- Connects the customer's flexible 4 inch extraction duct to the rear wall of a gas bay. The duct is pushed over it and held with a band clamp.
- The duct fits an outside diameter of 101.6 mm.
- The wall is 1.5 mm steel sheet. Its air slots fill a circle of 94 mm round the duct's axis.
- A pressure switch's nipple, 5 mm in diameter, comes through the wall 44 mm below the axis and stands 8.5 mm out. It must lie in the duct's suction, and nothing may touch it.
- A removable hatch begins 60 mm to one side of the axis.
- Load: the light duct and an occasional tug. The air is at room temperature and may carry traces of process gas.
- Permanent joint, without leaks between wall and duct. 30 a year.

Tube of 4 inches is sold with just the outside diameter that the duct needs, so the spigot is a piece sawn from it, with nothing else to machine.

The wall is 1.5 mm, like the sheet it stands on, so both heat alike when they are welded. It also leaves a bore of 98.6 mm. That surrounds the 94 mm ring of slots and clears the switch's nipple, which reaches 46.5 mm from the axis, by 2.8 mm. A wall over 4.3 mm would touch the nipple.

A length of 40 mm gives the duct a seat and leaves room for the band clamp beside the weld. On the hatch's side 9 mm remain between spigot and hatch.

S235 welds readily to the steel wall. A seam all round closes the joint, and the two are powder-coated together, which keeps the spigot from rusting.

The model, in FreeCAD:

```python
"""Duct spigot."""

import FreeCAD as App
import Part
from FreeCAD import Vector

SHEET = 1.5
DUCT_D = 101.6
DUCT_L = 40


def ring(outer, inner, zs):
    base = Vector(0, 0, zs[0])
    height = zs[1] - zs[0]
    return Part.makeCylinder(outer / 2, height, base).cut(Part.makeCylinder(inner / 2, height, base))


result = ring(DUCT_D, DUCT_D - 2 * SHEET, (0, DUCT_L))
Part.show(result)
```
